In the mouth of a reflecting telescope a small hub is held on the tube's axis by three long M3 screws, 120° apart and each pulled to about 100 N; this block anchors the outer end of one. It stands on a 5 mm plate, and with radius from the tube's axis and height from the plate, the plate begins at radius 58 and has 3.6 mm holes at radius 66 and 78, reachable from below; the long screw lies 11 mm high, measures 60 mm under its head, and its tip must end at radius 5. Incoming light needs everything inside radius 48 free, the plate's corner leaves room to radius 88, and the block sits in dew. The year's requirement is 150.

A 60 mm screw with its tip at radius 5 has its head at radius 65, so the seat goes there. A 6.2 mm counterbore comes in from the outer end at radius 85, and a 3.4 mm hole continues to the inner end at radius 50, just outside the light.

The pull acts 11 mm above the plate and tips the block inward over the plate's edge: 100 × 11 = 1,100 N mm. Two M3 inserts in the underside, at radius 66 and 78, hold it down. The outer one takes about 47 N, which a melted-in insert holds.

The block is 14 mm wide and 16 mm high. Between the insert holes, 6 mm deep, and the counterbore above them, 1.9 mm of plastic remains.

I print it in PETG, standing on its inner end. The counterbore then faces upward. The screw's pull acts across the layers, but 100 N over about 170 mm² is only 0.6 MPa.

The model, in build123d:

```python
"""Spider block."""

from build123d import *

HOLE_M3 = 3.4
SINK_M3 = 6.2  # counterbore for a cap head
INSERT_D = 4
SPIDER_FROM, SPIDER_TO, SPIDER_W, SPIDER_H, SPIDER_Z = 50, 85, 14, 16, 11
SPIDER_INSERTS = (66, 78)
SPIDER_SEAT = 65
FLIP = Rot(180, 0, 0)
DOWN = (Align.CENTER, Align.CENTER, Align.MAX)
CORNER = (Align.MIN, Align.MIN, Align.MIN)


def seat(origin, normal, along=None):
    return Plane(origin, x_dir=along, z_dir=normal).location


def bores(places, d, depth):
    """Flat-bottomed holes in the open part, each down its place's z."""
    with Locations(*places):
        Cylinder(d / 2, depth, align=DOWN, mode=Mode.SUBTRACT)


with BuildPart() as block:
    with Locations((SPIDER_FROM, -SPIDER_W / 2)):
        Box(SPIDER_TO - SPIDER_FROM, SPIDER_W, SPIDER_H, align=CORNER)
    chamfer(block.edges().filter_by(Axis.Z), 0.6)
    mouth = seat((SPIDER_TO, 0, SPIDER_Z), (1, 0, 0))
    bores([mouth], HOLE_M3, SPIDER_TO)
    bores([mouth], SINK_M3, SPIDER_TO - SPIDER_SEAT)
    bores([Pos(r, 0) * FLIP for r in SPIDER_INSERTS], INSERT_D, 6)

result = block.part
```
